- Seals a domed motor cover to the arm of a painting robot.
- Datum: the motor's axis, seen from the cover's side; y is up.
- Arm's land: a ring between radii 96 and 115 mm, joined to a lobe between radii 47 and 66 mm centred at (0, -97).
- The cover has the same outer outline. Its rim is about 6 mm wide between screws.
- Nine M6 screws: seven at radius 106 mm, every 45° from -45° to 225°, and two at (±49, -128).
- Gap between the closed faces: 1.6 mm.
- Air inside at 0.1 bar, at most 0.2; powder and hydrocarbon cleaner outside.
- 300 needed each year.

Hydrocarbon cleaner rules out natural rubber, so this is FKM sheet. A 2 mm sheet in a 1.6 mm gap is squeezed by 20%, enough to follow a milled face at 0.2 bar.

The outside is cut to the cover's outline, radius 115 and 66 mm, so no open groove is left to hold powder. Squeezed rubber keeps its volume, though: under the 6 mm rim about half of it moves outward, 0.4 x 6 / 2 / 1.6 = 0.75 mm, and more beside the screws. Powder can settle on this bead, so it is wiped whenever the arm is cleaned. The opening is 18 mm further in, at 97 and 48 mm. That keeps the edge 1 mm back from the arm's bore and lets the gasket run round both sides of each screw. The 6.6 mm holes at radius 106 have 5.7 mm of rubber on either side, and the two in the lobe have at least 4.7, so none tears out in handling.

It is one flat piece with plain round holes, which a steel-rule die cuts in a single stroke.

CAD program (CadQuery, mm):

```python
"""Dome gasket."""

import math
import cadquery as cq

GASKET_T = 2
CLEARANCE = {3: 3.4, 4: 4.5, 5: 5.5, 6: 6.6, 8: 9, 10: 11, 12: 13.5, 16: 17.5}


def polar(radius, angle):
    return radius * math.cos(math.radians(angle)), radius * math.sin(math.radians(angle))


ELBOW_R = 115
DOME_LOBE = (66, -97)
DOME_SCREWS = [polar(106, a) for a in range(-45, 226, 45)] + [(49, -128), (-49, -128)]


def dome_plan(inset):
    lobe = cq.Workplane("XY").center(0, DOME_LOBE[1]).circle(DOME_LOBE[0] - inset).extrude(GASKET_T)
    return cq.Workplane("XY").circle(ELBOW_R - inset).extrude(GASKET_T).union(lobe)


holes = cq.Workplane("XY").pushPoints(DOME_SCREWS).circle(CLEARANCE[6] / 2).extrude(GASKET_T)

result = dome_plan(0).cut(dome_plan(18)).cut(holes)
```
